Background: a worm reducer hangs its motor out to one side. Mounted straight on its steel base plate, the motor would strike the structure. A spacer has to carry the reducer clear.

Requirements:
- Hold the reducer's face 30 mm above the base plate, parallel to it.
- Centre the reducer on its 95 mm spigot, on the common axis.
- Leave passage for the reducer's four M8 screws, on a 115 mm circle at 45 degrees to the plate's axes. They come through from the base plate, whose 15 mm holes let their heads pass, so that the heads bear on the spacer itself.
- Stay within 160 mm diameter, so that a key reaches the M10 screws that stand 100 mm from the axis.
- Pass on 180 N m of reaction torque.
- Indoors, wet. 240 a year.

A plain ring does all of it. It is cut by laser from 30 mm S235 plate, so the plate's thickness sets the height. It must be welded to the base plate, as the M8 screws clamp only the ring and the reducer. 300 mm of 5 mm fillet round the outside take the torque's 180 / 0.07 = 2600 N at 2600 / (300 x 3.5) = 2.5 N/mm2.

The laser's edge is not good enough to centre a reducer. The bore is therefore finished by machining to 95.04 mm, after the welding, which could pull it out of size. This gives the 95 mm spigot 0.04 mm of play. It runs right through, so the hollow shaft has room. The four 9 mm holes are drilled, as they are too narrow for a laser in 30 mm plate.

The outside is 140 mm. That leaves 8 mm of metal outside the 9 mm screw holes and 5.5 mm inside them, and keeps 17 mm clear from the weld to the heads of the M10 screws. The torque puts 180 / (4 x 0.0575) = 780 N on each M8 screw, which the friction of the clamped faces can take.

CAD program (build123d, mm):

```python
"""Adapter neck."""

from build123d import *

CLEAR = {3: 3.2, 4: 4.5, 5: 5.5, 6: 6.6, 8: 9, 10: 11, 12: 13.5, 16: 17.5, 20: 22}  # ISO 273 holes
SLIP = 0.02
LEAD_IN = 1
B14_CIRCLE, B14_SPIGOT, B14_FLANGE = 115, 95, 140  # the motor's face, and the reducer's side
B14_SEAT = B14_SPIGOT + 2 * SLIP
HEAVY_PLATE = 30
HANG = (Align.CENTER, Align.CENTER, Align.MAX)


def oblong(x0, x1, y0, y1):
    return [(x0, y0), (x1, y0), (x1, y1), (x0, y1)]


def bolt_circle(d, count, start=0):
    return [(at.position.X, at.position.Y) for at in PolarLocations(d / 2, count, start)]


def drill(d, depth, places):
    """Flat-ended holes that go in against each place's z."""
    with Locations(*places):
        Cylinder(d / 2, depth, align=HANG, mode=Mode.SUBTRACT)


def turned(profile, broken=()):
    """A profile of (radius, z) about z; the corners numbered in broken get a lead-in."""
    with BuildPart() as piece:
        with BuildSketch(Plane.XZ) as half:
            Polygon(*profile, align=None)
            for corner in broken:
                chamfer(half.vertices().sort_by_distance((*profile[corner], 0))[0], LEAD_IN)
        revolve(axis=Axis.Z)
    return piece.part


def ring(bore, outside, long):
    return turned(oblong(bore / 2, outside / 2, 0, long))


with BuildPart() as neck:
    add(ring(B14_SEAT, B14_FLANGE, HEAVY_PLATE))
    drill(CLEAR[8], HEAVY_PLATE, [(x, y, HEAVY_PLATE) for x, y in bolt_circle(B14_CIRCLE, 4, 45)])

result = neck.part
```
